Front shell of a rover's hull, over its air filters and cable glands. It also carries a camera and a lidar. Datum: hull's front face, deck's top face, middle plane.
- M6 threads in the deck, 20 behind the front face: x ±167, ±227, ±282. In the floor's underside, 566 down and 28 behind: x 0, ±180.
- Hull 720 wide. Bolts at x ±300, 360 to 506 down, and at x ±230, 544 down, stay reachable from ahead.
- Tyres reach 220 ahead; stay behind that.
- Camera housing: looks about 11° down, centre 149 down, plug 102 × 38, M5 at x ±71.
- Lidar: four M5 on top, x ±51, 34 and 66 ahead; its edge and cables dip through 68 × 50, centred 42 ahead.
- Hatch cover: 478 wide 268 down, 366 wide 458 down; M6 at x 0, ±224 (282 down) and 0, ±169 (442 down).
- Outdoors; 20 a year.

One strip of 3 mm S235, laser cut and folded four times, wraps from deck to floor. The bends of about 40°, 61°, 39° and 39° add up to half a turn. The top flange therefore lies flat on the deck and the last one flat under the floor, and plain screws hold both.

The front stands 170 ahead of the hull, so the tyres touch a wall first. It leans back 11.4° towards the bottom, which aims the camera without a wedge.

The shell is 720 wide at the top and narrows from 166 below the deck to 476 at the lower crease and 416 at the bottom. That leaves the hull's bolts open to a key from ahead.

The hatch opening lies 30 inside its cover's upper and lower edges. An M6 thread would have only three turns in this sheet, so the holes for hatch, camera and lidar are sized for pressed-in nuts.

The part in FreeCAD (millimetres):

```python
"""Nose. x is across from the middle plane, -y is ahead, z is up from the ground. The hull's front face lies at y = -1020, the deck's top face at z = 880."""

import math
import FreeCAD as App
import Part
from FreeCAD import Vector

NOSE_T = 3
NOSE_LINE = [(-985, 883), (-1110, 883), (-1190, 815), (-1100, 368), (-1030, 311), (-975, 311)]     # y, z outside
NOSE_HALF = (360, 238, 208)             # half width at the top, the lower crease and the bottom
NOSE_WAIST = 714                        # where it begins to narrow
HATCH = ((239, 612), (183, 422))        # half width and height at its top and bottom
BEZEL_Z = 731
LIDAR_Y = -1070
CLEAR = {3: 3.4, 4: 4.5, 5: 5.5, 6: 6.6, 8: 9, 10: 11, 12: 13.5, 16: 17.5}
CLINCH = {5: (6.4, 8.7, 2), 6: (8.7, 11, 4)}                                        # shank, body, height


def pos(x, y, z, tilt=0):
    """A place, tilted about x."""
    return App.Placement(Vector(x, y, z), App.Rotation(Vector(1, 0, 0), tilt))


def corners(u, v):
    return [(-u, -v), (u, -v), (u, v), (-u, v)]


def panel(width, height, centre=(0, 0)):
    return [(centre[0] + u, centre[1] + v) for u, v in corners(width / 2, height / 2)]


def holes(place, points, diameter, depth):
    return [Part.makeCylinder(diameter / 2, depth, Vector(u, v, -depth)).transformed(place.toMatrix()) for u, v in points]


def bend(place, half, angle, thickness):
    """Folds a sheet down from its edge, which runs half to each side of the place (outer face on the place), at an inner radius of one and a half thicknesses.
    Gives the bend and the place of the flange: x runs along the edge, and the flange lies at -y."""
    centre = -2.5 * thickness
    points = [Vector(-half, 0, -thickness), Vector(half, 0, -thickness), Vector(half, 0, 0), Vector(-half, 0, 0)]
    strip = Part.Face(Part.makePolygon([*points, points[0]]))
    fold = strip.revolve(Vector(0, 0, centre), Vector(1, 0, 0), angle)
    return fold.transformed(place.toMatrix()), place * pos(0, 0, centre, angle) * pos(0, 0, -centre)


def setback(angle, thickness):
    """What a bend takes from each outer face."""
    return 2.5 * thickness * math.tan(math.radians(angle) / 2)


def sheet(place, points, thickness, radius=0):
    """A polygon with its outer face on the place; radius rounds all its corners."""
    outline = Part.makePolygon([Vector(u, v, 0) for u, v in [*points, points[0]]])
    body = Part.Face(outline).extrude(Vector(0, 0, -thickness))
    if radius:
        body = body.makeFillet(radius, [e for e in body.Edges if e.BoundBox.ZLength > thickness / 2])
    return body.transformed(place.toMatrix())


NOSE_TOP_BOLTS = [(s * x, -1000) for s in (-1, 1) for x in (167, 227, 282)]
NOSE_BOTTOM_BOLTS = [(x, -992) for x in (-180, 0, 180)]


def slope(a, b):
    return math.degrees(math.atan2(b[1] - a[1], b[0] - a[0]))


NOSE_LEAN = math.degrees(math.atan2(NOSE_LINE[3][0] - NOSE_LINE[2][0], NOSE_LINE[2][1] - NOSE_LINE[3][1]))
NOSE_FACE = pos(0, *NOSE_LINE[2], 90 + NOSE_LEAN)
LIDAR_FEET = [(s * 51, LIDAR_Y + t * 16) for s in (-1, 1) for t in (-1, 1)]


def on_nose(x, z):
    return x, (z - NOSE_LINE[2][1]) / math.cos(math.radians(NOSE_LEAN))


HATCH_SCREWS = [on_nose(s * x, z) for x, z in ((224, 598), (169, 438)) for s in (-1, 0, 1)]
BEZEL_AT, BEZEL_SCREWS = NOSE_FACE * pos(*on_nose(0, BEZEL_Z), 0), [(-71, 0), (71, 0)]


def hatch_outline(inset=0):
    (top, high), (bottom, low) = HATCH
    return [on_nose(s * (half - 1.3 * inset), z) for s, half, z in ((-1, top, high - inset), (-1, bottom, low + inset), (1, bottom, low + inset), (1, top, high - inset))]


t, legs = NOSE_T, list(zip(NOSE_LINE, NOSE_LINE[1:]))
turns = [0, *((slope(*b) - slope(*a)) % 360 for a, b in zip(legs, legs[1:])), 0]
wide, knee, chin = NOSE_HALF
halves = [(wide, wide), (wide, wide), (wide, knee), (knee, chin), (chin, chin)]

parts = []
place = pos(0, *NOSE_LINE[0])
for k, (leg, (first, last)) in enumerate(zip(legs, halves)):
    length = math.dist(*leg) - sum(setback(angle, t) for angle in turns[k:k + 2])
    waist = [(wide, on_nose(0, NOSE_WAIST)[1] + setback(turns[k], t))] * (k == 2)
    edge = [(first, 0), *waist, (last, -length)]
    parts.append(sheet(place, [*edge, *((-u, v) for u, v in edge[::-1])], t))
    if turns[k + 1]:
        fold, place = bend(place * pos(0, -length, 0), last, turns[k + 1], t)
        parts.append(fold)
nose = parts[0].multiFuse(parts[1:]).removeSplitter()

top = pos(0, 0, NOSE_LINE[0][1])
bottom = pos(0, 0, NOSE_LINE[-1][1] + t)
nose = nose.cut([
    *holes(top, NOSE_TOP_BOLTS, CLEAR[6], t),
    *holes(bottom, NOSE_BOTTOM_BOLTS, CLEAR[6], t),
    sheet(top, panel(72, 56, (0, LIDAR_Y + 8)), t, 4),
    *holes(top, LIDAR_FEET, CLINCH[5][0], t),
    sheet(NOSE_FACE, hatch_outline(30), t, 6),
    *holes(NOSE_FACE, HATCH_SCREWS, CLINCH[6][0], t),
    sheet(BEZEL_AT, panel(104, 40), t, 3),
    *holes(BEZEL_AT, BEZEL_SCREWS, CLINCH[5][0], t),
])

result = nose
Part.show(result)
```
